Between a piston and its 8 mm rod sits a piece that holds a ring magnet, 23 x 16 x 3 mm, and a rubber end buffer, 18 x 10 x 2 mm. Heights count from the floor of the piston's 13 mm pilot bore, which is 2.3 mm deep: the rod's foot, chamfered to 7.4 mm across, stands at 1.9 mm, the magnet's top face at 2.5 mm and the buffer's lower face at 3.7 mm. An M4 screw passes up the centre into the rod and clamps all three pieces; the joint carries 393 N of push, and the buffer meets the cylinder's end at every opening stroke. We need 2,000 a year.

The heights leave a flange 1.2 mm thick, with the magnet under it and the buffer on top. I make it 23 mm across, like the magnet. A 12.95 mm pilot, 2.5 mm long, centres the holder in the piston and takes the clamping force on its end face, so the brittle magnet carries none of it.

The rod stands in an 8.05 mm socket with 1.9 mm of metal below it. Its foot presses there with roughly 14 MPa from the air load, which 6061-T6 aluminium bears easily; aluminium also leaves the magnet's field alone, as steel would not.

The socket's rim rises 0.8 mm above the flange as a 9.8 mm hub. It centres the buffer for gluing and ends 1.2 mm below the buffer's face, so the rubber lands first. The piece is turned from both sides and anodised.

The part in FreeCAD (millimetres):

```python
"""Magnet holder. z = 0 is the flange's underside, 2.5 mm above the floor of the piston's pilot bore."""

import FreeCAD as App
import Part
from FreeCAD import Vector

EDGE = 0.3
ROD_D = 8.0
BUFFER_BORE = 10.0
MAGNET_D = 23.0
PILOT_D, PILOT_H, HOLDER_T, SOCKET_DEPTH = 13.0, 2.5, 1.2, 1.8
HOLDER_PILOT_D, SOCKET_D = PILOT_D - 0.05, ROD_D + 0.05
HOLDER_HUB_D, HOLDER_HUB_H = BUFFER_BORE - 0.2, 0.8  # centres the buffer
PISTON_HOLE_D = 4.3


def bored(shape, top, d, depth, lead=0.0):
    """A flat-bottomed hole with a lead-in, down from z = top."""
    shape = shape.cut(Part.makeCylinder(d / 2, depth, Vector(0, 0, top - depth)))
    if lead:
        shape = shape.cut(Part.makeCone(d / 2, d / 2 + lead, lead, Vector(0, 0, top - lead)))
    return shape


holder = Part.makeCylinder(MAGNET_D / 2, HOLDER_T)
holder = holder.fuse(Part.makeCylinder(HOLDER_PILOT_D / 2, PILOT_H, Vector(0, 0, -PILOT_H))).removeSplitter()
rims = [e for e in holder.Edges
        if abs(e.CenterOfMass.z + PILOT_H) < 1e-4 or abs(e.CenterOfMass.z - HOLDER_T) < 1e-4]
holder = holder.makeChamfer(EDGE, rims)
holder = holder.fuse(Part.makeCylinder(HOLDER_HUB_D / 2, HOLDER_T + HOLDER_HUB_H)).removeSplitter()
holder = bored(holder, HOLDER_T + HOLDER_HUB_H, SOCKET_D, HOLDER_HUB_H + SOCKET_DEPTH, EDGE)
holder = bored(holder, HOLDER_T + HOLDER_HUB_H, PISTON_HOLE_D, HOLDER_HUB_H + HOLDER_T + PILOT_H)

result = holder.removeSplitter()
Part.show(result)
```
